- Holds a bearing under the inner edge of a runway flat, so that a plasma gantry cannot tip up at its end stops.
- Above: the housing's deck, with a slot for two M6 bolts 15 mm apart. The slot lets the part move 12 mm inward, clear of the flat, so the gantry can be lifted off. Bolts are turned from above; nobody can hold nuts below.
- Bearing: 22 mm outside, 8 mm bore, 7 mm wide. The flat's underside is 37.6 mm below the deck's. Height must be adjustable by 1 mm each way.
- In the working position the nearer bolt is 13 mm outboard of the bearing's middle.
- Load: 350 N, pulling the bearing down.
- 160 a year.

The part links a horizontal deck to a bearing on a horizontal axle, so a folded L in steel does it: one leg clamped under the deck, the other hanging beside the flat.

The clamped leg is the weak one. The bearing's 350 N acts 13 mm from the first bolt, which gives 4,550 N mm. At the 8.7 mm hole 13.3 mm of the 22 mm width is left. In 3.04 mm sheet that makes 222 MPa, under the steel's 235 even if the nut stiffens nothing. A 1.9 mm sheet would go far past yield.

Clinch nuts in both holes let the bolts be worked from above. The axle passes a vertical slot, 8.2 mm wide and 10.2 mm long, centred 48.6 mm below the deck. The bearing is pushed up to the flat there and its screw tightened.

The model, in CadQuery:

```python
"""Hold-down slide."""

import cadquery as cq

GA11 = 3.04
CLINCH_HOLE = {4: 5.4, 6: 8.7}  # for self-clinching nuts, where sheet holds too little thread
WASHER_T = 1.6
FOOT = 25.4
STAND_H = 127
RAIL_UNDER = FOOT + STAND_H
DECK_Z = 190
TRACK_D = 22
TRACK_PLAY = 0.02
HOLD_X = 749.5
HOLD_Z = RAIL_UNDER - TRACK_D / 2 - TRACK_PLAY
HOLD_W = 22
HOLD_BOLTS = (766, 781)
HOLD_SET = 2
PIVOT_HOLE = 8.2

HOLD_FACE = HOLD_X - WASHER_T  # the slide's face toward the rail

end = HOLD_BOLTS[1] - HOLD_FACE + 10
bottom = HOLD_Z - DECK_Z - 12

# bent sheet with an inside radius of its own thickness
slide = (
    cq.Workplane("XZ")
    .moveTo(end, 0)
    .lineTo(GA11, 0)
    .tangentArcPoint((-GA11, -2 * GA11), relative=False)
    .lineTo(-GA11, bottom)
    .lineTo(0, bottom)
    .lineTo(0, -2 * GA11)
    .tangentArcPoint((GA11, -GA11), relative=False)
    .lineTo(end, -GA11)
    .close()
    .extrude(HOLD_W / 2, both=True)
)

slide = (
    slide.copyWorkplane(cq.Workplane("XY"))
    .pushPoints([(x - HOLD_FACE, 0) for x in HOLD_BOLTS])
    .hole(CLINCH_HOLE[6])
)

slide = (
    slide.copyWorkplane(cq.Workplane("YZ"))
    .center(0, HOLD_Z - DECK_Z)
    .slot2D(HOLD_SET + PIVOT_HOLE, PIVOT_HOLE, 90)
    .cutBlind(-GA11)
)

result = slide
```
